Please design the knob for the speed selector of a sealed timer. Depths are measured back from the front of the case, on the selector's axis.

The selector's 6 mm shaft ends at 15 mm. Its flat, 1.5 mm from the axis, runs from there back to 28.5 mm, and the selector's bush begins at 29.9 mm. The case has a recess with its floor at 12 mm. The floor is 2.5 mm thick and has a 12.8 mm hole. Behind it is glued a soft sponge ring, 18.4 × 12.4 mm, from 14.5 to 17.5 mm, which needs about 25 kPa for a quarter of squeeze. The knob must seal against this ring, and the case front is put on over the knob.

The selector has eight detents of 20 mN m, which must still pull the knob into place. The knob must not stand out of the case. Its setting is read against marks in the recess. 300 a year.

The seal must not overpower the detents. If an 18 mm collar pressed flat on the sponge, its 134 mm² at 25 kPa would drag with up to about 25 mN m at a friction of 1, and the knob could stick between places. So only a 15 mm step presses, by 0.8 mm. That is 56 mm² and about 10 mN m. The 18 mm hub behind it stops 0.3 mm short of the sponge and gives the depth for a threaded insert and set screw on the shaft's flat.

The grip is 12 mm in diameter, so the case front slides over it, and it ends 2 mm inside the case. Twelve flutes over the last 9 mm give a hold, and a slot in the end is the pointer.

I have it sintered in PA12. At 300 a year this needs no tool, and the stepped hub, flutes and D-shaped bore come out in one piece. The bore is 6.2 mm, to leave play for the process.

The model, in FreeCAD:

```python
"""Knob. z runs forward from its back end, which lies 28.5 mm behind the front of the case.

KNOB_Z and KNOB_GASKET_Z are measured forward from the back of the case, which is TIMER_DEEP deep.
"""

import FreeCAD as App
import Part
from FreeCAD import Vector

TIMER_DEEP = 78.5
WALL = 2.5
GASKET_T = 3
KNOB_SQUEEZE = 0.8
RECESS_DEEP = 12

KNOB_Z, KNOB_GRIP, KNOB_SCREW_Z, KNOB_RIDGE, KNOB_GASKET_Z = 50, 13.5, 6, 15, TIMER_DEEP - RECESS_DEEP - WALL - GASKET_T


def flatted(d, flat, z0, z1):
    """A round shaft or bore with one flat, toward +x."""
    shaft = Part.makeCylinder(d / 2, z1 - z0, Vector(0, 0, z0))
    return shaft.cut(Part.makeBox(d, d, z1 - z0, Vector(flat, -d / 2, z0)))


collar, top = KNOB_GASKET_Z - 0.3 - KNOB_Z, TIMER_DEEP - 2 - KNOB_Z

# the hub holds the set screw; only the ridge in front of it presses on the sponge
ridge = KNOB_GASKET_Z + KNOB_SQUEEZE - KNOB_Z
profile = Part.makePolygon([
    Vector(0, 0, 0),
    Vector(0, 18 / 2, 0),
    Vector(0, 18 / 2, collar),
    Vector(0, KNOB_RIDGE / 2, collar),
    Vector(0, KNOB_RIDGE / 2, ridge),
    Vector(0, 12 / 2, ridge),
    Vector(0, 12 / 2, top - 0.6),
    Vector(0, 12 / 2 - 0.6, top),
    Vector(0, 0, top),
    Vector(0, 0, 0),
])
knob = Part.Face(profile).revolve(Vector(0, 0, 0), Vector(0, 0, 1), 360)

flute = Part.makeCylinder(1.8 / 2, 9, Vector(6.2, 0, top - 9))
flutes = [flute.rotated(Vector(0, 0, 0), Vector(0, 0, 1), 15 + 30 * i) for i in range(12)]
knob = knob.cut(flutes)

pointer = Part.makeBox(1, 7, 1.2, Vector(-0.5, 0, top - 0.6))
knob = knob.cut(pointer)

knob = knob.cut(flatted(6.2, 1.7, 0, KNOB_GRIP + 1))

# set screw hole, from the bore out through the hub
screw = Part.makeCylinder(4 / 2, 10, Vector(0, 0, KNOB_SCREW_Z), Vector(1, 0, 0))
knob = knob.cut(screw)

result = knob
Part.show(result)
```
